The open mouth of a roaring dinosaur figure needs a tongue. It lies on the red lining of the lower jaw, whose floor falls forward: measured from the back of the tongue it is 11 mm lower at 110 mm, 34 mm lower at 220 mm and 57 mm lower at 280 mm. The floor between the teeth narrows from about 130 mm at the back to about 60 mm at 280 mm. When the mouth shuts, the palate comes down to about 27 mm above the floor 70 mm from the back, and to 25 mm at 110 mm. Hands may reach in, rain may blow in, and one is needed for each of 60 figures a year.

Nothing bears on a tongue, but it moves with the jaw and may be touched, so it should be light and soft. It is a solid piece of foam, moulded in red so that there is no paint to wear off.

It is 280 mm long and about 75 mm wide at its broadest, then tapers to a narrow tip, which keeps it clear of both rows of teeth. It stands 25 mm above the floor at the highest, 70 mm from the back, and 23 mm at 110 mm. That leaves 2 to 3 mm under the closed palate, and if the two should touch, the foam gives.

The underside follows the bends of the floor instead of lying flat. The tongue therefore beds down along its whole length and is held by glue alone, with no screw or peg in the mouth.

The part in build123d (millimetres):

```python
"""Tongue, drawn where it stands on the figure: x runs forward and z up.
Its back end is at x = 1830, where the floor (LOWER_LIP raised by GUM) is at z = 2525."""

import math
from build123d import *

LOWER_LIP = [(1540, 2588), (1620, 2582), (1750, 2540), (1840, 2513), (1940, 2505), (2050, 2482), (2160, 2440), (2240, 2422), (2340, 2428)]
GUM = 9
TONGUE_ROWS = [(1830, 2540, 1830, 2490, 34, 2.3, 0), (1900, 2542, 1900, 2480, 38, 2.3, 0), (2000, 2524, 2000, 2468, 30, 2.3, 0),
               (2080, 2497, 2080, 2450, 21, 2.2, 0), (2110, 2475, 2110, 2450, 9, 2, 0)]


def along(line, at):
    """The second coordinate of a line of points, where the first is at."""
    a, b = next((pair for pair in zip(line, line[1:]) if at <= pair[1][0]), line[-2:])
    return a[1] + (b[1] - a[1]) * (at - a[0]) / (b[0] - a[0])


def stride(a, b):
    return (math.dist(a[:2], b[:2]) + math.dist(a[2:4], b[2:4])) / 2


def row_at(rows, s):
    """The row at s, which counts rows from 0, on smooth curves through all of them."""
    k = min(max(int(s), 0), len(rows) - 2)
    p, a, b, q = rows[max(k - 1, 0)], rows[k], rows[k + 1], rows[min(k + 2, len(rows) - 1)]
    t, h = s - k, stride(a, b)
    before, after = h / (h + stride(p, a)), h / (h + stride(b, q))
    return [(1 + 2 * t) * (1 - t) ** 2 * u + t * t * (3 - 2 * t) * v + t * (1 - t) * ((1 - t) * (v - o) * before - t * (w - u) * after)
            for o, u, v, w in zip(p, a, b, q)]


def swell(relief, x, z):
    """How far muscles and folds stand out at a point of the side view."""
    total = 0
    for height, reach, *line in relief:
        near = reach
        for (ax, az), (bx, bz) in zip(line, line[1:]):
            t = min(max(((x - ax) * (bx - ax) + (z - az) * (bz - az)) / ((bx - ax) ** 2 + (bz - az) ** 2), 0), 1)
            near = min(near, math.hypot(x - ax - t * (bx - ax), z - az - t * (bz - az)))
        total += height * (1 - (near / reach) ** 2) ** 2
    return total


def spot(row, t, inset=0, relief=()):
    """A point of a section, inset under its surface: t runs from 0 at the back to 1 at the belly."""
    xt, zt, xb, zb, half, full, egg = row
    u = 0.95 * math.cos(math.pi * t) + 0.05 * (1 - 2 * t)  # the second term is the draft
    reach = u * (0.5 - inset / math.hypot(xt - xb, zt - zb))
    x, z = (xt + xb) / 2 + (xt - xb) * reach, (zt + zb) / 2 + (zt - zb) * reach
    rise = max(1 - abs(u) ** full, 0) ** (1 / full) if 0 < t < 1 else 0
    return Vector(x, rise * ((half - inset) * (1 + egg * u) + swell(relief, x, z)), z)


def heading(rows, s):
    """Square to the section at s, toward the later rows."""
    row, later = row_at(rows, s), row_at(rows, s + 0.01)
    way = Vector(row[1] - row[3], 0, row[2] - row[0]).normalized()
    return way if way.dot(spot(later, 0.5) - spot(row, 0.5)) > 0 else -way


def stations(rows, first, last, pitch):
    """Places about pitch apart, each with the part of a row that one millimetre makes there."""
    run = [(0, first)]
    for k in range(int(first), math.ceil(last)):
        end = min(k + 1, last)
        run.append((run[-1][0] + stride(rows[k], rows[k + 1]) * (end - run[-1][1]), end))
    count = max(round(run[-1][0] / pitch), 1)
    marks = [run[-1][0] * k / count for k in range(count + 1)]
    return [(along(run, mm), along(run, mm + 1) - along(run, mm)) for mm in marks]


def ring(rows, s, points, inset=0, relief=(), ahead=0):
    row, shift = row_at(rows, s), heading(rows, s) * ahead
    return [spot(row, k / points, inset, relief) + shift for k in range(points + 1)]


def smooth_rings(rows, pitch, points, first=0, last=None, inset=0, relief=()):
    return [ring(rows, s, points, inset, relief) for s, _ in stations(rows, first, last or len(rows) - 1, pitch)]


def flanks(loops):
    """The three corners of each flank between closed sections, as (section, point)."""
    for n, (near, far) in enumerate(zip(loops, loops[1:])):
        for k in range(len(near)):
            a, b, c, d = (n, k - 1), (n, k), (n + 1, k), (n + 1, k - 1)
            yield from [(a, b, c), (a, c, d)] if (near[k - 1] - far[k]).length < (near[k] - far[k - 1]).length else [(a, b, d), (b, c, d)]


def scaled_solid(loops, inner=None, like=None):
    """A solid through closed sections, whose surface is the flat flanks of its scales. With inner sections it is an open sleeve.
    like: other sections, whose flanks it follows."""
    if inner:
        rims = [(inner[0], loops[0]), (loops[-1], inner[-1])]
        inside = [[inner[n][k] for n, k in flank[::-1]] for flank in flanks(loops)]
        patches = inside + [[rim[n][k] for n, k in flank] for rim in rims for flank in flanks(rim)]
    else:
        patches = [loops[0][::-1], loops[-1]]
    patches += [[loops[n][k] for n, k in flank] for flank in flanks(like or loops)]
    return Solid(Shell([Face(Wire.make_polygon(patch)) for patch in patches]))


def whole_loft(rings, inner=(), like=()):
    """A body through sections and their mirror images."""
    return scaled_solid(*([points + [Vector(p.X, -p.Y, p.Z) for p in points[-2:0:-1]] for points in half] for half in (rings, inner, like)))


def prism(outline, y0, y1):
    """A side outline drawn out across the figure."""
    return Solid.extrude(Face(Wire.make_polygon([(x, y0, z) for x, z in outline])), (0, y1 - y0, 0))


def below(line, lift=0):
    return prism([*[(x, z + lift) for x, z in line], (line[-1][0], 2200), (line[0][0], 2200)], -200, 200)


body, floor = whole_loft(smooth_rings(TONGUE_ROWS, 20, 8)), below(LOWER_LIP, GUM)
with BuildPart() as tongue:
    add(body)
    add(floor, mode=Mode.SUBTRACT)

result = tongue.part
```
